- Holds the motor and propeller shaft of a 29 g aeroplane in mesh.
- Datum: shaft axis at the frame's front face; z aft, x up.
- Two bearings, 4 outside and 2 wide, one at each end of the shaft's support. Only the outer ring, beyond 3.0 across, may be touched.
- Motor: 7 x 20 can, parallel to the shaft at x 6.78, its face at z 0.8. It runs hot and needs air along it.
- Fuselage: two shells of EPP foam, 35 g/l, glued to the frame. A slot at the shaft's height, level across and parallel to the shaft, 1 x 25.2 and 9.8 long. Room round the motor axis: radius 5, and as wide from there down to the slot.
- Receiver: its top is 9.3 below the shaft at the frame's front face, and falls away from it aft at 5 degrees. It must be held down when a charging plug is pushed in from below.
- Cooling air comes up ahead of the frame and must go past the motor.
- Loads: 30 N along the shaft when the propeller is changed; 1.1 N at the teeth.
- Warm, damp air. 50,000 a year.

Both axes belong in one piece, so that the tool sets the gear centres and hand assembly can't. I mould it in nylon, 9.6 mm long, as two tubes that merge side by side with walls of 0.75 to 0.95 mm, and 1.2 to 1.3 mm between the bearings.

The bearings press into 3.96 mm bores at the two ends, against shoulders that leave the inner rings free.

A full sleeve would smother the motor. Mine is 8 mm inside, 0.5 mm clear of the can all round, with four ribs that grip it at 6.93 mm over 7.6 mm. A step on each rib stops the can and a ramp leads it in. Warm, damp nylon loses grip, so each ramp also takes a drop of epoxy.

Two lugs, 1 mm thick and 25 mm across, are glued into the fuselage's slot and carry the loads. They need the glue: on the slot's ends alone, some 11 mm², 30 N would be 2.7 N/mm², and this foam crushes at about 0.2. Over some 200 mm² of glued faces it is 0.15 N/mm² in shear, which the foam bears. At the front a web 1 mm thick reaches down to the receiver and up to the motor's axis. It holds the board against the plug and turns the cooling air into the sleeve.

If the web ended at the lugs, a corner of about 9 mm² would stay open above them on each side of the bearing tube, while the sleeve passes only about 9 mm² in all; what slipped by would meet only the can's free rear end. So the web goes on up, with the bores left open, and narrows from 10.2 to 9.7 mm as the room does by its draft, from 10.4 at the slot to 10 at the motor's axis. Below the lugs, a width of 12.4 mm would leave over 10 mm² open beside it in the receiver's bay, so it is 13.4 mm wide at the shaft and 14.6 at the board. Cracks of some 7 mm² in all remain round the frame. The sleeve has 9 of the 16 mm² then open, so a little more than half of the air goes along the can; the rest still misses most of it.

The part in build123d (millimetres):

```python
"""Gearbox frame. A bearing tube and a motor sleeve side by side, with two lugs that lie in the fuselage's seam and a web that stands on the receiver."""

import math
from build123d import *

DOWNTHRUST = 5
WING_AT = (44, 0, 2.8)
MODULE = 0.3
PINION_TEETH = 9
SPUR_TEETH = 36
SPREAD = 0.03
CENTRES = MODULE * (PINION_TEETH + SPUR_TEETH) / 2 + SPREAD
FRAME_AT, FRAME_L, FRAME_WALL = 11, 9.6, 0.8
FRAME_LUG, FRAME_LUG_T = 12.5, 1
MOTOR_D = 7
MOTOR_SEAT, MOTOR_GRIP, MOTOR_AIR = 7.6, 0.07, 0.5  # four ribs hold the can clear of its sleeve
RIB_W, RIB_STOP_D = 1, 4.8
WEB_T = 1  # holds the receiver down, and turns the cooling air into the sleeve
WEB_LOW, WEB_HIGH = (14.6, 13.4), (10.2, 9.7)  # its widths from the receiver to the shaft, and on to the motor's axis; they follow the drafted rooms
BEARING_D = 4
BEARING_W = 2
BEARING_SHOULDER_D = 3.3
PRESS = 0.04
BOARD_AT = (11.5, 0, -10.2)
BOARD_T = 0.8
SHAFT_Z = WING_AT[2] - WING_AT[0] * math.tan(math.radians(DOWNTHRUST))
DRIVE = Pos(0, 0, SHAFT_Z) * Rot(0, -DOWNTHRUST, 0) * Plane((0, 0, 0), x_dir=(0, 0, 1), z_dir=(1, 0, 0)).location
UP = (Align.CENTER, Align.CENTER, Align.MIN)


def spot(frame, *point):
    """A point given in a frame, seen from outside it."""
    return (frame * Pos(*point)).position


sleeve, grip, taper = MOTOR_D / 2 + MOTOR_AIR, (MOTOR_D - MOTOR_GRIP) / 2, 0.6
narrower = FRAME_L * math.tan(math.radians(taper))
face = spot(DRIVE, 0, 0, FRAME_AT)
depth = (face.Z - BOARD_AT[2] - BOARD_T) / math.cos(math.radians(DOWNTHRUST))
with BuildPart() as ribs:  # a step stops the can, and a ramp leads it in
    with BuildSketch(Plane.XZ):
        seat = FRAME_WALL + MOTOR_SEAT
        Polygon((RIB_STOP_D / 2, 0), (sleeve + 0.3, 0), (sleeve + 0.3, FRAME_L), (sleeve + 0.2, FRAME_L), (grip, seat), (grip, FRAME_WALL), (RIB_STOP_D / 2, FRAME_WALL), align=None)
    revolve(axis=Axis.Z)
    with BuildSketch():
        with PolarLocations(sleeve, 4, 45):
            Rectangle(sleeve, RIB_W + 2 * narrower)
    extrude(amount=FRAME_L, taper=taper, mode=Mode.INTERSECT)
with BuildPart() as frame:
    for x, r in ((0, BEARING_D / 2 + FRAME_WALL + narrower), (CENTRES, sleeve + FRAME_WALL + narrower)):
        with Locations((x, 0, 0)):
            Cone(r, r - narrower, FRAME_L, align=UP)
    with BuildSketch():
        Rectangle(FRAME_LUG_T, 2 * FRAME_LUG)
    extrude(amount=FRAME_L, taper=taper)
    web = [(-depth, WEB_LOW[0] / 2), (0, WEB_LOW[1] / 2), (0, WEB_HIGH[0] / 2), (CENTRES, WEB_HIGH[1] / 2)]
    with BuildSketch():
        Polygon(*[(x, -y) for x, y in web], *web[::-1], align=None)
    extrude(amount=WEB_T)
    with Locations((CENTRES, 0, 0)):  # open at both ends, so that air runs along the can
        Cone(sleeve - narrower / 2, sleeve + narrower / 2, FRAME_L, align=UP, mode=Mode.SUBTRACT)
        add(ribs.part)
    Cone(BEARING_SHOULDER_D / 2 - narrower, BEARING_SHOULDER_D / 2, FRAME_L, align=UP, mode=Mode.SUBTRACT)
    with Locations((0, 0, 0), (0, 0, FRAME_L - BEARING_W)):
        Cylinder((BEARING_D - PRESS) / 2, BEARING_W, align=UP, mode=Mode.SUBTRACT)
    mouths = [e for e in frame.edges().filter_by(GeomType.CIRCLE) if abs(e.radius - (BEARING_D - PRESS) / 2) < 0.01 and abs(e.center().Z - FRAME_L / 2) > FRAME_L / 2 - 0.01]
    chamfer(mouths, 0.2)

result = frame.part
```
